Children hold this launcher by a flat core, 12.7 mm thick and 25.2 mm wide, that needs a comfortable cover on each broad side. Two pins stand out of the core on its centreline, 50.8 mm apart. They have a 4.15 mm shank, a flange 4.95 mm across, and a sprung tip 4.8 mm across that catches 5 mm above the core and ends at 6.2 mm. A cross-piece begins 12.8 mm below the lower pin; the upper end is free. The hand may pull with 25 N, and the cover must come off without tools. The core is ABS, and the brand wants the cover in a tinted, see-through colour. 120,000 covers are made a year.

A crowned shell turns the flat core into a handle. It rises from 2 mm at the sides to 7.5 mm in the middle, so two covers and the core measure 27.7 mm. Its outer edges are blended with 1.5 mm.

At the crown, the pins' tips end 1.3 mm below the surface, in widened holes, and the palm does not meet them. Five holes continue the 12.7 mm grid, and the outer two take the pins. The upper one locates. The lowest is a slot with 0.25 mm each way for the difference in pitch between cover and core.

Tinted polycarbonate gives the colour and takes knocks. The shell is 1.6 mm thick, with slanting 1.2 mm ribs that brace it against a squeeze. It is 75 mm long, which leaves 0.7 mm to the cross-piece. A polished two-plate mould forms it.

The model, in build123d:

```python
"""Grip cover. A crowned shell with a row of sunk holes, braced inside by slanting ribs. The top hole locates, the lowest is a short slot. The origin lies on the core's face, midway between the two pins; +x points down the core and +z out of it."""

import math
from build123d import *

PITCH = 12.7
LAYER = PITCH / 2
EDGE = 6.25  # from a hole to the edge of its beam
HOLE = 4.2
RECESS, RECESS_DEPTH = 5.0, 1.4  # takes a pin's flange or bead; its floor is a cone of 45 degrees that leads the pin in
DRAFT = 1
BOSS = 7.2
RIB = 1.2
NOTCH = 0.8
COVER_FLOAT = 0.25
COVER_HOLES, COVER_LENGTH, COVER_CROWN, COVER_WALL, COVER_CORNER, COVER_BLEND = 5, 75.0, 7.5, 1.6, 5.0, 1.5


def strips(lines, width, rounded=False):
    """A strip along each line."""
    with BuildSketch() as sketch:
        faces = []
        for a, b in lines:
            shape = SlotCenterToCenter if rounded else Rectangle
            strip = shape(math.dist(a, b), width, mode=Mode.PRIVATE)
            faces.append(Pos((a[0] + b[0]) / 2, (a[1] + b[1]) / 2) * Rot(Z=math.degrees(math.atan2(b[1] - a[1], b[0] - a[0]))) * strip)
        add(faces)
    return sketch.sketch


def cores(sketch, face, depth, draft=DRAFT, both=True):
    """The steel that sinks a sketch into the face at z = face, and into the one opposite. That one has the least draft, and keeps the piece on the ejector side."""
    steel = []
    for side, angle in ((1, draft), (-1, DRAFT / 2))[:1 + both]:
        mouth = Plane((0, 0, side * face), z_dir=(0, 0, -side))
        for pocket in sketch.faces():
            stub = Solid.extrude(Pos(Z=side * face) * pocket, mouth.z_dir * depth)
            steel.append(stub.draft([wall for wall in stub.faces() if abs(wall.normal_at().Z) < 0.5], mouth, angle))
    return steel


def pin_hole(reach=LAYER, draft=DRAFT, play=0):
    """The system's hole through the layer about z = 0: a land, and to each side a cone and a recess that runs out. With play it turns on a plain peg."""
    land = LAYER / 2 - RECESS_DEPTH
    floor = land + (RECESS - HOLE) / 2
    upper = [(HOLE / 2 + play, land), (RECESS / 2 + play, floor), (RECESS / 2 + play + (reach - floor) * math.tan(math.radians(draft)), reach), (0, reach)]
    with BuildPart() as hole:
        with BuildSketch(Plane.XZ):
            Polygon(*[(r, -z) for r, z in reversed(upper)], *upper, align=None)
        revolve(axis=Axis.Z)
    return hole.part


def drawn_out(solid, travel):
    """A solid of revolution about z, made oblong along x by so much each way."""
    with BuildPart() as oblong:
        extrude(section(solid, Plane.YZ, mode=Mode.PRIVATE), travel, both=True)
        for side in (-1, 1):
            with Locations((side * travel, 0)):
                add(split(solid, Plane.YZ, Keep.TOP if side > 0 else Keep.BOTTOM, mode=Mode.PRIVATE))
    return oblong.part


def cover_body(inset):
    half = LAYER + EDGE
    radius = (half**2 + (COVER_CROWN - 2) ** 2) / (2 * (COVER_CROWN - 2))
    with BuildPart() as body:
        with BuildSketch():
            RectangleRounded(COVER_LENGTH - 2 * inset, 2 * (half - inset), COVER_CORNER - inset)
        extrude(amount=COVER_CROWN + 1, taper=2 * DRAFT)
        with Locations((0, 0, COVER_CROWN - radius)):
            Cylinder(radius - inset, 2 * COVER_LENGTH, rotation=(0, 90, 0), mode=Mode.INTERSECT)
        if inset < COVER_BLEND:
            fillet(body.faces().sort_by(Axis.Z)[-1].edges(), COVER_BLEND - inset)
    return body.part


holes = [((i - COVER_HOLES // 2) * PITCH, 0) for i in range(COVER_HOLES)]
ribs = [((x, 0), (x + way * LAYER * 0.9, side * (LAYER + EDGE))) for x, _ in holes for way in (-1, 1) for side in (-1, 1)]
with BuildPart() as inside:
    with Locations(holes):
        Cone(BOSS / 2 + 0.1, BOSS / 2 + 0.8, COVER_CROWN, align=(Align.CENTER, Align.CENTER, Align.MIN))
    for rib in ribs:
        add(cores(strips([rib], RIB), COVER_CROWN, COVER_CROWN, DRAFT / 2, both=False))
with BuildSketch() as notches:
    with GridLocations(COVER_LENGTH, 0, 2, 1):
        RegularPolygon(NOTCH, 4)
with BuildPart() as hole:
    add(pin_hole())
    with Locations((0, 0, LAYER / 2)):
        Cone(RECESS / 2, RECESS / 2 + 0.8, COVER_CROWN - LAYER + 0.5, align=(Align.CENTER, Align.CENTER, Align.MIN))
with BuildPart() as cover:
    add(cover_body(0))
    add(cover_body(COVER_WALL) - inside.part, mode=Mode.SUBTRACT)
    add(cores(notches.sketch, COVER_CROWN, COVER_CROWN, DRAFT, both=False), mode=Mode.SUBTRACT)
    with Locations([(x, y, LAYER / 2) for x, y in holes[:-1]]):
        add(hole.part, mode=Mode.SUBTRACT)
    with Locations((*holes[-1], LAYER / 2)):
        add(drawn_out(hole.part, COVER_FLOAT), mode=Mode.SUBTRACT)

result = cover.part
```
